On a motor's rotor, 32 magnets are bonded by hand in four rows of eight. This strip lies between two neighbouring poles and sets where each magnet goes.

- It rests on a steel sleeve 107 across and 140 long
- Magnets: 38° wide at 45° pitch, 5 mm thick, 34.6 long, at 35 mm row pitch
- Each row is turned 1.25° from the one before
- Two spring pins, 2.5 across, hold it: 17.5 and 122.5 from one end of the sleeve, each on the centre of its own row's gap
- A band closes over the magnets at 58.5 radius
- It must not carry magnetic flux from pole to pole
- 3200 a year

Four rows, each turned a little further, make a strip with four steps. A laser cuts that outline as easily as a straight one, so the spacer is flat 5052 aluminium sheet, which carries no flux. The pin holes are drilled in a jig.

Each step shifts sideways by about 1.2 mm, which is 1.25° on the sleeve. The strip is about 6.3 mm wide, leaving 0.1 mm to the magnet on each side, at the sleeve. The 2.5 mm pin holes then keep 1.9 mm of metal beside them.

A thickness of 2.5 mm reaches half the magnets' height, and stays well below the band. The magnets' sides are radial and lean away from the strip's square ones, so a magnet meets only the strip's lower edge, which is enough to place it; at the strip's top the gap is 0.2 to 0.3 mm. The strip is 139 mm long, so it stops 0.5 mm short of the sleeve at both ends.

The part in CadQuery (millimetres):

```python
"""Magnet spacer."""

from math import radians, tan
import cadquery as cq

SHEET_T = 0.5
SHEETS = 280
STACK_L = SHEET_T * SHEETS
SLEEVE_OD = 107
POLES = 8
MAGNET_ROWS = 4
MAGNET_ARC = 38
SKEW = 1.25
SPACER_T = 2.5
SPACER_PLAY = 0.1
SPACER_END = 0.5
PIN_D = 2.5
ROW_L = STACK_L / MAGNET_ROWS
ROW_SKEWS = [(row - (MAGNET_ROWS - 1) / 2) * SKEW for row in range(MAGNET_ROWS)]
SPACER_PINS = [(SLEEVE_OD / 2 * tan(radians(ROW_SKEWS[row])), (row + 0.5) * ROW_L) for row in (0, MAGNET_ROWS - 1)]


def spacer_outline():
    """One step a row: between two spacers each magnet has its own place, with its share of the skew."""
    half_gap = (360 / POLES - MAGNET_ARC) / 2
    ends = [SPACER_END, *(row * ROW_L for row in range(1, MAGNET_ROWS)), STACK_L - SPACER_END]
    flank = lambda side: [(SLEEVE_OD / 2 * tan(radians(skew + side * half_gap)) - side * SPACER_PLAY, y) for row, skew in enumerate(ROW_SKEWS) for y in ends[row:row + 2]]
    return cq.Workplane("XY").polyline([*flank(1), *reversed(flank(-1))]).close()


spacer = (
    spacer_outline()
    .extrude(SPACER_T)
    .cut(cq.Workplane("XY").pushPoints(SPACER_PINS).circle(PIN_D / 2).extrude(SPACER_T))
)

result = spacer
```
